A shovel's wooden handle is held in a steel sleeve made of two like halves, split lengthwise. Design the half. Datum: the blade's hinge axis; x runs along the handle.

- At x = 56 the sleeve meets a solid steel nose, 23 mm across, with a 19 mm spigot reaching x = 64. It is welded there.
- A locking nut with a 25 mm bore slides over the sleeve as far as x = 60.
- The wood starts at x = 64, is driven in from behind, and is 29 mm thick beyond the sleeve.
- Two cross rivets at x = 111 and 152, with 6 mm shanks and 9 mm heads, 90° countersunk, must end flush.
- When folded, the blade lies 22 mm from the handle's axis.
- Load: 225 N across the handle at x = 445.
- The works presses sheet but cannot neck tube.
- Rain and mud. 200,000 a year.

Welded to its twin, this pressing makes a tapered tube that the works could not make by necking. S355 sheet, 2 mm thick, presses and welds well. At the neck, 23 mm outside, the bending stress is 225 × 389 / 638 = 137 MPa.

The neck passes inside the nut with 1 mm all round. From x = 74 to 126 the sleeve opens to 32 mm, so that the wood wedges tight as it is driven in. Large blend radii, 150 and 350 mm, keep the pressing smooth.

The edges meet with a 0.15 mm gap for the weld as far as x = 116. From there they part in a widening slit, and the rear rivet can draw the steel onto the wood. Behind x = 149 each half narrows to a tongue, 12 mm wide at its end, so the sleeve's stiffness fades out along the handle. The 6.2 mm rivet holes are countersunk within the wall.

CAD program (OpenSCAD, mm):

```openscad
// Socket half.

$fn = 96;

HOLE_PLAY = 0.2;  // of every rivet in its hole
WELD_X = 56;
WELD_GAP = 0.15;
NECK_D = 23;
MOUTH_D = 32;
SOCKET_T = 2;
FLARE_X = [74, 126];  // where the cone begins and ends
FLARE_R = [150, 350];  // its blends
SLIT_X = 116;  // from here the side seams stay open, and widen to the tongues' end
SLIT_W = 10;
TONGUE_ROOT = 149;
TONGUE_END = 171;
TONGUE_W = 12;
TONGUE_BOW = 1;
CROSS_RIVET_X = [111, 152];
CROSS_HEAD_D = 9;
CROSS_RIVET_D = 6;

ARC_STEPS = 12;
eps = 0.01;

// Points of an arc from angle a to angle b.
function arc(centre, r, a, b) =
    [for (i = [0 : ARC_STEPS]) let (t = a + (b - a) * i / ARC_STEPS) centre + r * [cos(t), sin(t)]];

// Outside diameter on the cone or beyond it.
function socket_d(x) =
    min(MOUTH_D, NECK_D + (MOUTH_D - NECK_D) * (x - FLARE_X[0]) / (FLARE_X[1] - FLARE_X[0]));

// A shank along z with a 90 degree cone that runs out past each end: a flush rivet, or its hole.
module countersunk(d, head_d, grip) {
    shank = (grip - head_d + d) / 2;
    end = grip / 2 + 2;
    rotate_extrude()
        polygon([
            [0, -end], [head_d / 2 + 2, -end], [d / 2, -shank],
            [d / 2, shank], [head_d / 2 + 2, end], [0, end]
        ]);
}

// Profile of the outside of the socket, radius along x; less its wall, that of the bore.
module flare(wall = 0, start = WELD_X, end = TONGUE_END) {
    neck = NECK_D / 2 - wall;
    mouth = MOUTH_D / 2 - wall;
    slope = atan((mouth - neck) / (FLARE_X[1] - FLARE_X[0]));
    tangent = FLARE_R * tan(slope / 2);
    points = concat(
        [[start, 0], [start, neck]],
        arc([FLARE_X[0] - tangent[0], neck + FLARE_R[0]], FLARE_R[0], -90, -90 + slope),
        arc([FLARE_X[1] + tangent[1], mouth - FLARE_R[1]], FLARE_R[1], 90 + slope, 90),
        [[end, mouth], [end, 0]]
    );
    polygon([for (p = points) [p[1], p[0]]]);
}

module shell() {
    rotate([90, 0, 90])
        rotate_extrude(angle = 180)
            difference() {
                flare(0, WELD_X + WELD_GAP);
                flare(SOCKET_T, end = TONGUE_END + eps);
            }
}

// the tongue
module flank() {
    root = [TONGUE_ROOT, MOUTH_D / 2 + 1];
    tip = [TONGUE_END, TONGUE_W / 2];
    chord = tip - root;
    r = (pow(norm(chord) / 2, 2) + pow(TONGUE_BOW, 2)) / (2 * TONGUE_BOW);
    middle = atan2(chord[1], chord[0]) + 90;
    half = asin(norm(chord) / 2 / r);
    centre = (root + tip) / 2 - (r - TONGUE_BOW) * [cos(middle), sin(middle)];
    linear_extrude(2 * MOUTH_D, center = true)
        polygon(concat(
            arc(centre, r, middle + half, middle - half),
            [[TONGUE_END + 1, TONGUE_W / 2], [TONGUE_END + 1, MOUTH_D]]
        ));
}

// the slit lets the rear rivet draw the tongues onto the wood
module slit() {
    rotate([90, 0, 0])
        linear_extrude(2 * MOUTH_D, center = true)
            polygon([
                [WELD_X, -1], [TONGUE_END + 1, -1], [TONGUE_END + 1, SLIT_W / 2],
                [TONGUE_END, SLIT_W / 2], [SLIT_X, WELD_GAP / 2], [WELD_X, WELD_GAP / 2]
            ]);
}

difference() {
    shell();
    flank();
    mirror([0, 1, 0]) flank();
    slit();
    for (x = CROSS_RIVET_X)
        translate([x, 0, 0])
            countersunk(CROSS_RIVET_D + HOLE_PLAY, CROSS_HEAD_D, socket_d(x));
}
```
